18,000 a year, six in each robotic hand: the shaft on which a driven joint turns. Measure x from the joint's middle plane.

A gear sector fills x = -2.5 to 2.5, with a 1 mm steel plate against each side (a bracket's arms in two of the joints). All have 3.00 mm bores and turn with the shaft. The bore of the plate on the -x side has a 0.1 mm chamfer at its outer end, the sector's bore 0.3 mm chamfers at both ends. A 0.8 mm hole in the sector's hub lets in retaining compound once the shaft is in. Outside them sit two fixed bronze bushes: 3.5 mm bore from x = -5.6 to -3.6, and 2.9 mm bore from x = 3.6 to a floor at 5.3, which has a 1.2 mm hole for a punch that drives the shaft out.

The shaft goes in last, from the -x side, through the assembled joint. At that end it carries a diametral magnet, 2 mm across and 1.5 long, facing an angle sensor whose face is at x = -5.65. Worst load is 570 N across the shaft, standing still, shared by the bushes. The joint is greased, indoors.

Because the shaft is pushed through a finished joint, it steps down toward its far end, and no running surface is dragged through a tight hole. The near journal is 3.47 mm, the collar 3.03, the body 2.98 and the far journal 2.87.

The 1 mm collar presses into the near plate's 3.00 mm bore. The shoulder behind it stops on that plate and sets the position. The body slips through the rest and is bonded in the sector.

Each bush takes 285 N. On the far journal, which bears over 1.4 mm, that is 285 / (2.87 × 1.4) = 71 MPa, acceptable for a load at rest. If the plates give no support, the shaft is held only between the chamfers of the sector's bore, from x = -2.2 to 2.2. Bending is then worst at the near end, where the bush's load is centred at x = -4.43: 285 × 2.23 / 2.6 = 244 MPa.

Cold-drawn 303 yields at about 400 MPa, turns well, and is austenitic, so it doesn't short the magnet's field. The magnet sits flush in a 2.05 mm pocket, 0.25 mm from the sensor. Journals, collar and body are ground after turning.

CAD program (FreeCAD, mm):

```python
"""Output shaft."""

import FreeCAD as App
import Part
from FreeCAD import Vector

SHAFT_COLLAR = 3.03
SHAFT_D = 2.98
SHAFT_PLAY = 0.03
SHAFT_LEAD_IN = 0.1
SHAFT_X, SHAFT_SEAT_X, SHAFT_L = -5.4, 3.5, 10.6  # its shoulder stops on the near plate
BUSH = (3.5, 4.6, 2)
END_BUSH = (2.9, 4, 1.7)
MAGNET = (2, 1.5)
PLATE_T = 1


def turned_part(profile):
    """A round piece from its profile (radius, z)."""
    points = [Vector(r, 0, z) for r, z in profile]
    face = Part.Face(Part.makePolygon(points + points[:1]))
    return face.revolve(Vector(0, 0, 0), Vector(0, 0, 1), 360)


def shaft_profile():
    """Radius and z from the magnet's end: near journal, collar and body, each of these two with its lead-in, far journal."""
    near, collar, seat, far = (BUSH[0] - SHAFT_PLAY) / 2, SHAFT_COLLAR / 2, SHAFT_D / 2, (END_BUSH[0] - SHAFT_PLAY) / 2
    shoulder, step = -SHAFT_SEAT_X - SHAFT_X, SHAFT_SEAT_X - SHAFT_X
    return [(near - 0.15, 0), (near, 0.15), (near, shoulder), (collar, shoulder), (collar, shoulder + PLATE_T), (seat, shoulder + PLATE_T + SHAFT_LEAD_IN),
            (seat, step - 0.2), (far, step), (far, SHAFT_L - 0.2), (far - 0.2, SHAFT_L)]


def make_output_shaft():
    pocket = MAGNET[0] / 2 + 0.025
    return turned_part([(0, MAGNET[1]), (pocket, MAGNET[1]), (pocket, 0), *shaft_profile(), (0, SHAFT_L)])


result = make_output_shaft()
Part.show(result)
```
